- Half of a joint between a drone's landing leg and a crossbar. A matching half closes it from the other side.
- Datum: a point on the leg's axis; x along the crossbar, z = 0 in the plane of both tubes. This half lies above it.
- Both tubes are carbon, 20 mm outside, 1 mm wall. The leg runs through the datum at 67 degrees to x; the crossbar starts at x = 20.4.
- Each tube has a 4.1 mm cross hole along z: the leg at x = 0, the bar at x = 32.4.
- Three 2.9 mm tapping screws enter from the other half at (15.5, 0), (39, 15.5) and (39, -15.5), reaching 6.1 mm past z = 0.
- A hard landing pulls the bar from the leg with 155 N.
- Mud, chemicals, sun. 1,000 a year.

Clamping alone could slip on smooth carbon, so the half has two pegs, 3.9 mm thick, that stand 2.5 mm into the tubes' cross holes. Shared with the opposite half, 155 N gives them about 7 MPa in shear.

I mould it in glass-filled nylon: it is stiff and rustproof, and takes tapping screws without inserts. Split in the plane of the tubes, the shape leaves a two-part mould with no slides.

The shell is 25 mm across over 19.95 mm bores, a wall of about 2.5 mm. It covers 48 mm of leg and reaches 45 mm along the bar's line. It starts 0.4 mm above the plane, so the screws squeeze the tubes before the halves touch.

Two ears have bosses that end at z = 8, with 2.4 mm pilot holes. The third boss stands in the space between leg and bar end, so clamping force acts close to both tubes.

The part in CadQuery (millimetres):

```python
"""Bar tee base."""

import math
import cadquery as cq

PILOT = 2.4
DRAFT = 1.5
SKID_X = 311
SKID_Z = 14
SPLAY = 23
LEG_D = 20
BAR_Z, BAR_L = 119, 492
TEE_D, TEE_BORE, TEE_GAP, TEE_EAR, TEE_BOSS = 25, LEG_D - 0.05, 0.4, 3.4, 8
BAR_TEE_HALF, BAR_TEE_L = 24, 45
BAR_TEE_SCREWS = [(15.5, 0), (39, -15.5), (39, 15.5)]
PEG_D = 3.9
PEG_H = 2.5
BAR_HOLE = 12


def leg_x(z):
    return SKID_X - (z - SKID_Z) * math.tan(math.radians(SPLAY))


def polar(r, angle):
    return r * math.cos(math.radians(angle)), r * math.sin(math.radians(angle))


def cone(foot, head, height, points, z):
    """A drafted boss or pin that stands on each point."""
    solid = cq.Solid.makeCone(foot / 2, head / 2, height)
    return cq.Workplane(origin=(0, 0, z)).pushPoints(points).eachpoint(solid)


def barrel(d, start, end):
    """A cylinder between two points of the parting plane."""
    a, b = cq.Vector(*start), cq.Vector(*end)
    plane = cq.Plane(origin=a, xDir=(0, 0, -1), normal=(b - a).normalized())
    return cq.Workplane(plane).circle(d / 2).extrude((b - a).Length)


def drafted_run(start, end, through):
    """The outside of a tube, its open ends drafted from the parting plane."""
    run = barrel(TEE_D, start, end)
    way = (cq.Vector(*end) - cq.Vector(*start)).normalized()
    for point, out in ((end, way), (start, -way))[:1 + through]:
        normal = out + cq.Vector(0, 0, math.tan(math.radians(DRAFT)))
        plane = cq.Plane(origin=cq.Vector(*point), normal=normal)
        run = run.cut(cq.Workplane(plane).rect(60, 60).extrude(10))
    return run


# (start, end, open at the start too)
BAR_TEE_RUNS = [(polar(-BAR_TEE_HALF, 90 - SPLAY), polar(BAR_TEE_HALF, 90 - SPLAY), True), ((0, 0), (BAR_TEE_L, 0), False)]

middle, bosses = BAR_TEE_SCREWS[0], BAR_TEE_SCREWS[1:]

half = drafted_run(*BAR_TEE_RUNS[0]).union(drafted_run(*BAR_TEE_RUNS[1]))

# ears reach from each boss into the tube
for x, y in bosses:
    half = half.union(
        cq.Workplane(origin=(x, y * 0.8, 0))
        .slot2D(abs(y) * 0.4 + 8, 8, 90)
        .extrude(TEE_EAR, taper=DRAFT)
    )
half = half.union(cone(6.8, 6.4, TEE_BOSS, bosses, 0))

# parting gap
half = half.cut(cq.Workplane(origin=(0, 0, TEE_GAP)).rect(200, 200).extrude(-50))

for start, end, _ in BAR_TEE_RUNS:
    half = half.cut(barrel(TEE_BORE, start, end))
half = half.cut(cq.Workplane().pushPoints(bosses).circle(PILOT / 2).extrude(TEE_BOSS))

# pegs and the middle screw post
pegs = [(0, 0), (leg_x(BAR_Z) - BAR_L / 2 + BAR_HOLE, 0)]
half = (
    half
    .union(cone(PEG_D - 0.1, PEG_D, PEG_H + 0.5, pegs, TEE_BORE / 2 - PEG_H))
    .union(cone(6.4, 6.8, 10.4, [middle], TEE_GAP))
    .cut(cq.Workplane(origin=(*middle, TEE_GAP)).circle(PILOT / 2).extrude(9))
)

result = half
```
